- The muscle and return spring of one flapping wing: it lengthens under voltage and pulls back by itself.
- It sits between two flat metal discs, 6 mm across and 5.0 mm apart face to face, on one axis. They are also its two electrical contacts.
- Room round that axis: 3.5 mm of radius.
- Supply: one-sided sine, 0 to 1925 V at 330 Hz, at most 10 mA peak to peak.
- Force: at least 0.6 N blocked at full voltage. The moving disc travels from -0.19 to +0.59 mm about its rest.
- Tuning: about 0.49 g moves with the disc, and other springs add 0.71 N/mm. Together with this part they should resonate within 5% of the beat.
- It must survive light collisions.
- 40 a year.

Resonance fixes the spring first. At 330 Hz, 0.49 g wants about 2.1 N/mm, so this part owes roughly 1.4. Silicone of 0.35 N/mm² is soft enough to stretch 0.59 mm in 5 mm, and takes knocks.

Force comes from thin layers. Ten electrodes with 0.036 mm between them and 0.023 mm skins make a strip 0.37 mm thick. Wound four and three quarter turns, about 59.8 mm of it fits the room: some 5.8 mm across, 6.0 at the outer seam, with a bore near 2.0 mm.

That length gives 0.35 × 0.37 × 59.8 / 5 = 1.55 N/mm, a resonance near 342 Hz, within 5% of the beat, and about 0.8 N blocked if the electrodes faced each other over the whole 5 mm.

They must not: electrodes that reach both discs short the supply. The odd ones come out at one disc and the even ones at the other, each stopping 0.5 mm short of the opposite disc and of the strip's two ends. The bare edges at the discs don't push, but give way, and the bare ends leave 58.8 mm of strip at work: 0.80 × 58.8 / 59.8 × 4 / 5 = 0.63 N. The skins in the bore and on the outside face no other turn, which costs another 0.01 N. So the roll blocks about 0.62 N, over the 0.6 needed, and draws about 6.7 mA peak to peak.

That is why it has its innermost turn. Three and three quarter turns, 51.7 mm of strip, would leave 0.53 N. Edges of 0.2 mm at the discs would bring those to 0.61 N, but along the roll's outside and bore there is air, which sparks over 0.2 mm at about 1.3 kV; over 0.5 mm it holds some 2.5 kV.

Pins and vents through the discs must lie within the bore. The fixed disc and the insulator behind it have two 0.4 mm holes, which take pins for the gluing and then vent the bore. At 2.1 mm between centres the first turn would cover part of them, so the designers of both pieces are asked to bring them to 1.3 mm.

The model below draws neither the electrodes nor their bare edges, which the masks set.

The layers are built up flat on a clean bench, each electrode through its mask, cut to a strip 5 mm wide and wound on a mandrel.

The part in CadQuery (millimetres):

```python
"""Roll. The elastomer strip with its electrodes, wound in a spiral about y."""

import math

import cadquery as cq

ROLL_DIAMETER, ROLL_LENGTH = 5.8, 5
ELECTRODES, LAYER, SKIN = 10, 0.036, 0.023  # nanotube films in the strip, and the silicone between and outside them
STRIP = (ELECTRODES - 1) * LAYER + 2 * SKIN
# Not drawn: odd electrodes come out at one end of the roll, even ones at the other, each 0.5 short of the opposite end and of the strip's two ends
ROLL_QUARTERS = 19  # four and three quarter turns
ROLL_GAP = 0.01  # drawn only to keep the turns apart in the model; the real ones cling to each other with no gap


def polar(radius, angle, centre=(0, 0)):
    """Point at a radius and an angle in degrees about a centre."""
    a = math.radians(angle)
    return centre[0] + radius * math.cos(a), centre[1] + radius * math.sin(a)


def roll_quarters():
    """Inside radius and centre of each quarter turn of the roll, from the bore outward; the first starts straight under the axis."""
    rise = (STRIP + ROLL_GAP) / 4
    first = ROLL_DIAMETER / 2 - STRIP - (ROLL_QUARTERS - 2.5) * rise
    return [(first + k * rise, polar(rise / math.sqrt(2), 90 * k + 45)) for k in range(ROLL_QUARTERS)]


quarters = list(enumerate(roll_quarters()))
radius, centre = quarters[0][1]
profile = cq.Workplane("XZ").moveTo(*polar(radius, -90, centre))
for k, (radius, centre) in quarters:
    profile = profile.threePointArc(polar(radius, 90 * k - 45, centre), polar(radius, 90 * k, centre))
profile = profile.lineTo(*polar(radius + STRIP, 90 * k, centre))
for k, (radius, centre) in reversed(quarters):
    profile = profile.threePointArc(polar(radius + STRIP, 90 * k - 45, centre), polar(radius + STRIP, 90 * k - 90, centre))

result = profile.close().extrude(ROLL_LENGTH / 2, both=True)
```
